Design the liquid half of a photoresist pump's feed chamber. Air and vacuum move a film that draws resist in and presses 9 mL through a filter each minute. Resist in PGMEA, 172 kPa, 18 to 30 °C; no metal may touch it. Positions x/y in mm, z from the underside. The steel plates above and below span x −46.5 to 51.5 and y 0 to 101.
Above, at z 9.5, a steel plate holds the air half: a dish 55 across before its edge is rounded, 4.5 deep, at 2.5/41.5. The film between is 68x0.2.
Below is steel with valve films 19.5x0.3 on lands 19.2x0.5, isolation at −12.5/76 and inlet at 19/76; it drops 4 at 45° from y 86.
M10x1 fittings, 16.8 long, enter at y 107.5, z 3: x −8 for isolation, 14.5 for inlet.
M4 bolts pass at −38.5/29, −41.5/67.5, −13.5/7.5, 22.5/9.5, 45.5/28.5, 45.5/67, −19/93, 25/92.5; 3 mm dowels at −38/10.5, 43/10.5, −38/89, 43/89.
1,500 a year.

The chamber has to deliver 9 mL at each turn of the film. A dish 55 across and 4.5 deep holds π × 4.5 × (3 × 27.5² + 4.5²)/6 = 5,390 mm³, so with the equal dish above the film moves 10.8 mL. The dish's edge is rounded 17 for the film to bend over.

Lying on the dish, the film could shut off the ducts, so two slots 1.5 wide in the floor keep them open.

The block is milled from PTFE, which stands PGMEA, and its two passages, about 15 long, are drilled. They rise 1 mm from the fittings to the valves; drilled level, they would leave only 0.75 of PTFE over the valve recesses.

Recesses 0.15 deep for the feed film and 0.75 for the valve films nip each rim by 0.05. A 9.5 block is too thin for M10 sockets, so the rear reaches down into the plate's step and is 13.5 high there.

CAD program (CadQuery, mm):

```python
"""Feed block."""

import math
import cadquery as cq

X, Z = cq.Vector(1, 0, 0), cq.Vector(0, 0, 1)
PITCH = {10: 1}
CLEAR = {4: 4.3}
HEAD_X, HEAD_W, HEAD_L = 2.5, 98, 101
LEFT = HEAD_X - HEAD_W / 2
BOTTOM_T = 13
BLOCK_T = 9.5
VALVE_T = 12.5
Z_BOTTOM = 68.5
Z_DISPENSE = Z_BOTTOM + BOTTOM_T
Z_VALVE = Z_DISPENSE + BLOCK_T
Z_FEED = Z_VALVE + VALVE_T
STEP_HIGH = (86, -4)
BOLTS = [(-38.5, 29), (-41.5, 67.5), (-13.5, 7.5), (22.5, 9.5), (45.5, 28.5), (45.5, 67), (-19, 93), (25, 92.5)]
DOWELS = [(HEAD_X + s * 40.5, y) for s in (-1, 1) for y in (10.5, 89)]
DOWEL_HOLE = 3.1
FEED_AXIS = (HEAD_X, 41.5)
MEMBRANE = 0.3
FEED_T = 0.2
PASSAGE = 3
SEAT_HOLE = 2.5
NIP, RIM_PLAY = 0.05, 0.2  # each diaphragm's rim is thicker than the room left for it in the recess that locates it, and is pressed into its block
LAND_H = 0.5
RECESS, FEED_RECESS = LAND_H + MEMBRANE - NIP, FEED_T - NIP
FEED_D, FEED_DISH, FEED_RIM, DISH_EDGE = 55, 4.5, 68, 17  # 10.8 mL between the two dishes, each 1.5% longer than it is wide
DISH_R = (FEED_D**2 / 4 + FEED_DISH**2) / (2 * FEED_DISH)
DISH_END = math.sqrt(FEED_D**2 / 4 + 2 * FEED_DISH * DISH_EDGE)
DISH_TURN = (DISH_END * DISH_R / (DISH_R + DISH_EDGE), FEED_DISH * DISH_EDGE / (DISH_R + DISH_EDGE))
DRAIN_W, DRAIN_L, DRAIN_Z = 1.5, 24, 4.5  # slots in the lower dish, so that the film can't shut off the ducts
VALVE_RIM = 19.5
SEAT_OFF = 2.2
DUCT, DUCT_START, SEAT_DEPTH, FEED_DUCT_Z = 2, 3, 3.5, 8.3  # slanted ducts lead from the chamber, under the film's rim, to the valves' inner holes
FEED_RISE = 1
PORT_D = 8.2
HIGH_Z = 106.5
HIGH_XS = [-8, 14.5]
BOSS_D = 15
HIGH_BOSS = 107.5
SOCKET_L = 17
SOCKET_CORE = 12.5
SOCKET_THREAD = 11
SOCKET_LEAD, SEAL_LEAD = (10.5, 1), 0.6  # the counterbore keeps the first thread from pulling up, the cone leads the O-ring in
VALVES = {"isolation valve": (-12.5, 76), "inlet valve": (19, 76)}
SEAT_WAYS = {"isolation valve": X, "inlet valve": X * -1}  # from each valve's inner hole to its outer one


def turned(profile, mouth, way):
    """A closed profile of (radius, depth), revolved about the line that leads from mouth along way."""
    solid = profile.revolve(360, (0, 0, 0), (0, 1, 0)).val()
    return cq.Workplane(obj=solid.moved(cq.Plane(origin=mouth, normal=way).location))


def drill(mouth, way, d, depth):
    """A drilled hole with its point."""
    profile = cq.Workplane("XZ").polyline([(0, 0), (d / 2, 0), (d / 2, depth), (0, depth + 0.3 * d)]).close()
    return turned(profile, mouth, way)


def dish(mouth, way):
    """The spherical half of the feed chamber, with a blend for the diaphragm to bend over."""
    half = math.asin(DISH_TURN[0] / DISH_R) / 2
    profile = (
        cq.Workplane("XZ")
        .moveTo(0, 0)
        .lineTo(0, FEED_DISH)
        .threePointArc((DISH_R * math.sin(half), FEED_DISH - DISH_R * (1 - math.cos(half))), DISH_TURN)
        .threePointArc((DISH_END - DISH_EDGE * math.sin(half), DISH_EDGE * (1 - math.cos(half))), (DISH_END, 0))
        .close()
    )
    return turned(profile, mouth, way)


def socket(x, y, z):
    """An M10 x 1 socket; beyond the thread an O-ring seals in a plain bore."""
    bore, core = (PORT_D + 0.1) / 2, (10 - PITCH[10]) / 2
    lead_d, lead = SOCKET_LEAD
    profile = cq.Workplane("XZ").polyline([
        (0, 0), (lead_d / 2, 0), (lead_d / 2, lead), (5, lead), (5, SOCKET_THREAD), (core, SOCKET_THREAD),
        (core, SOCKET_CORE), (bore, SOCKET_CORE + SEAL_LEAD), (bore, SOCKET_L), (0, SOCKET_L),
    ]).close()
    return turned(profile, (x, y, z), (0, -1, 0))


def seats(valve):
    """A valve's inner and outer hole."""
    middle, way = cq.Vector(*VALVES[valve]), SEAT_WAYS[valve]
    return middle - way * SEAT_OFF, middle + way * SEAT_OFF


def passage(x, y, z, depth, goal):
    """Mouth, way, diameter and depth of a passage that is drilled through a socket, from the middle of its floor to a goal."""
    floor = cq.Vector(x, y - depth, 0)
    way = (goal - floor).normalized()
    return floor - way * depth + Z * z, way, PASSAGE, (goal - floor).Length + depth


def duct(entry, valve, z):
    """Mouth, way, diameter and depth of a duct that is drilled from a place in a chamber to the foot of a valve's inner hole."""
    run = seats(valve)[0] + Z * z - entry
    way = run.normalized()
    return entry - way * DUCT_START, way, DUCT, run.Length + DUCT_START


t, z = BLOCK_T, HIGH_Z - Z_FEED
step_y, step_z = STEP_HIGH

# One layer of the head with the step of its seam; its underside is z = 0.
block = (
    cq.Workplane("YZ", origin=(LEFT, 0, 0))
    .polyline([(0, 0), (step_y, 0), (step_y + abs(step_z), step_z), (HEAD_L, step_z), (HEAD_L, t), (0, t)])
    .close()
    .extrude(HEAD_W)
)

# A pad on the block's rear face with its M10 x 1 sockets
pad = (
    cq.Workplane("XZ", origin=(sum(HIGH_XS) / 2, HIGH_BOSS, z))
    .slot2D(HIGH_XS[1] - HIGH_XS[0] + BOSS_D, BOSS_D)
    .extrude(HIGH_BOSS - HEAD_L)
)
room = cq.Workplane("XY", origin=(LEFT, 0, step_z)).box(HEAD_W, HIGH_BOSS, t - step_z, centered=False)
block = block.union(pad).intersect(room)
for x in HIGH_XS:
    block = block.cut(socket(x, HIGH_BOSS, z))

for points, d in ((BOLTS, CLEAR[4]), (DOWELS, DOWEL_HOLE)):
    block = block.cut(cq.Workplane("XY", origin=(0, 0, -5)).pushPoints(points).circle(d / 2).extrude(t + 10))

block = block.cut(
    cq.Workplane("XY").pushPoints(list(VALVES.values())).circle((VALVE_RIM + RIM_PLAY) / 2).extrude(RECESS)
)
feed_floor = (*FEED_AXIS, t - FEED_RECESS)
block = block.cut(cq.Workplane("XY", origin=feed_floor).circle((FEED_RIM + RIM_PLAY) / 2).extrude(FEED_RECESS))
block = block.cut(dish(feed_floor, (0, 0, -1)))

lines = []
for x, valve in zip(HIGH_XS, VALVES):
    inner, outer = seats(valve)
    block = block.cut(drill(inner, Z, SEAT_HOLE, SEAT_DEPTH + DUCT / 2))
    block = block.cut(drill(outer, Z, SEAT_HOLE, z + FEED_RISE))

    axis = cq.Vector(*FEED_AXIS)
    way = (inner - axis).normalized()
    drain_end = axis + way * DRAIN_L
    middle = axis + way * (DRAIN_L / 2)
    block = block.cut(
        cq.Workplane("XY", origin=(middle.x, middle.y, DRAIN_Z))
        .slot2D(DRAIN_L + DRAIN_W, DRAIN_W, math.degrees(math.atan2(way.y, way.x)))
        .extrude(t)
    )
    lines.append(passage(x, HIGH_BOSS, z, SOCKET_L, outer + Z * FEED_RISE))
    lines.append(duct(drain_end + Z * FEED_DUCT_Z, valve, SEAT_DEPTH))

for line in lines:
    block = block.cut(drill(*line))

result = block
```
